A clock's sweep second hand needs a neat centre that also joins it to its shaft. Taking the hand's front face as datum, the hand is 0.4 thick with a 2.0 hole in a 4.6 hub; the shaft, 2 across, has a 1.18 bore that opens 1.0 behind the datum and ends 4.4 behind it; the minute hand is 1.6 behind, and the glass 3.2 in front. The hand must never turn on it, though the load is only the hand's own stepping once a second; yearly need 100,000.

One small rivet can be both ornament and joint. Brass C260 is used because it heads and stakes without cracking and needs no plating for its colour.

The domed head is 5.4 across, so it hides the 4.6 hub, and 1.8 high, which leaves 1.4 to the glass. Behind it a 2.0 shoulder fills the hand's hole and is staked over to 2.6 across and 0.25 thick, which locks the hand. That rim fits in the 0.6 between hand and shaft.

The pin is 1.2 across and presses into the 1.18 bore over about 3.1 of length, enough to keep the hand square. Its tip is chamfered to find the bore.

The part in CadQuery (millimetres):

```python
"""Centre cap. A domed rivet whose shoulder is staked over the second hand; its knurled pin, here drawn plain, enters the seconds shaft."""

import math
import cadquery as cq

HAND_T = 0.4
HANDS = {"alarm": (10.6, -3, 5.6, 7.6), "hour": (9, -57, 4.4, 7.2), "minute": (7.3, 58, 3, 5.4), "second": (5.7, 107, 2, 4.6)}
CAP_D, CAP_H, CAP_PIN, CAP_PIN_L = 5.4, 1.8, 1.2, 4
staked = True

r, pin, tip = HANDS["second"][2] / 2, CAP_PIN / 2, HAND_T + CAP_PIN_L
shoulder = [(r - 0.05, 0), (r - 0.05, HAND_T + 0.7), (pin, HAND_T + 0.7)]
if staked:
    shoulder = [(r, 0), (r, HAND_T), (r + 0.3, HAND_T), (r + 0.3, HAND_T + 0.25), (pin, HAND_T + 0.25)]

# The dome is a spherical cap, level at its crown
rise = CAP_H - 0.7
dome_r = ((CAP_D / 2) ** 2 + rise**2) / (2 * rise)
half = math.atan2(rise, CAP_D / 2)
dome_mid = (dome_r * math.sin(half), -CAP_H + dome_r * (1 - math.cos(half)))

cap = (
    cq.Workplane("XZ")
    .moveTo(0, -CAP_H)
    .threePointArc(dome_mid, (CAP_D / 2, -0.7))
    .polyline([(CAP_D / 2, 0), *shoulder, (pin, tip - 0.3), (pin - 0.15, tip), (0, tip)], includeCurrent=True)
    .close()
    .revolve(360, (0, 0, 0), (0, 1, 0))
)

result = cap
```
